We need an upright that carries the spray nozzles of a greenhouse vehicle. All heights are from the lower of its two fixing U-bolts; the upper one is 39 mm above.

Six clamps with nozzle arms grip it, at -175, -75, 177, 403, 478 and 640 mm, and one for a cord at -217. Each is 22 mm high. Growers slide and turn them by hand, the top one up to 43 mm higher. A guard ring's wire stem is plugged 20 mm into the top end. Clamps, U-bolts and plug will be made to suit your section.

Below, a moving flap comes within 440 mm of the datum. Plants catch the top: 25 N sideways must leave no set. It is sprayed with pesticide daily and washed. One per vehicle, 300 a year.

Clamps that slide and turn ask for a round, smooth, constant section, and the ring's stem asks for a hollow top. That is a plain tube, sawn to length. It is 304 stainless without a coating, because the clamps would scrape one off.

The top is at 721 mm: the highest clamp's upper edge can reach 694 mm. The 25 N acts 682 mm above the upper U-bolt, a moment of 17 N m. A 13 × 1.5 mm tube has a section modulus of 140 mm³, so it sees 122 MPa against a yield of about 205. A 10 × 1.5 mm tube would reach 229 MPa and stay bent. The chosen tube leans about 15 mm under the knock and springs back.

The lower end is at -333 mm, past the cord's clamp and clear of the flap. The whole is 1,054 mm long and weighs 0.45 kg.

CAD program (build123d, mm):

```python
"""Mast. z = 0 is its lower end, 333 mm below the lower U-bolt; MAST_Z gives the heights of both ends above the ground."""

from build123d import *

MAST_D = 13
MAST_WALL = 1.5
MAST_Z = (396, 1450)


def rod(d, z0, z1, plane=Plane.XY, mode=Mode.ADD):
    """Adds a cylinder along the plane's z, or drills one."""
    with BuildSketch(plane.offset(z0), mode=Mode.PRIVATE) as section:
        Circle(d / 2)
    extrude(section.sketch, z1 - z0, dir=plane.z_dir, mode=mode)


def bore(d, z0, z1, plane=Plane.XY):
    rod(d, z0, z1, plane, Mode.SUBTRACT)


with BuildPart() as mast:
    rod(MAST_D, 0, MAST_Z[1] - MAST_Z[0])
    bore(MAST_D - 2 * MAST_WALL, 0, MAST_Z[1] - MAST_Z[0])

result = mast.part
```
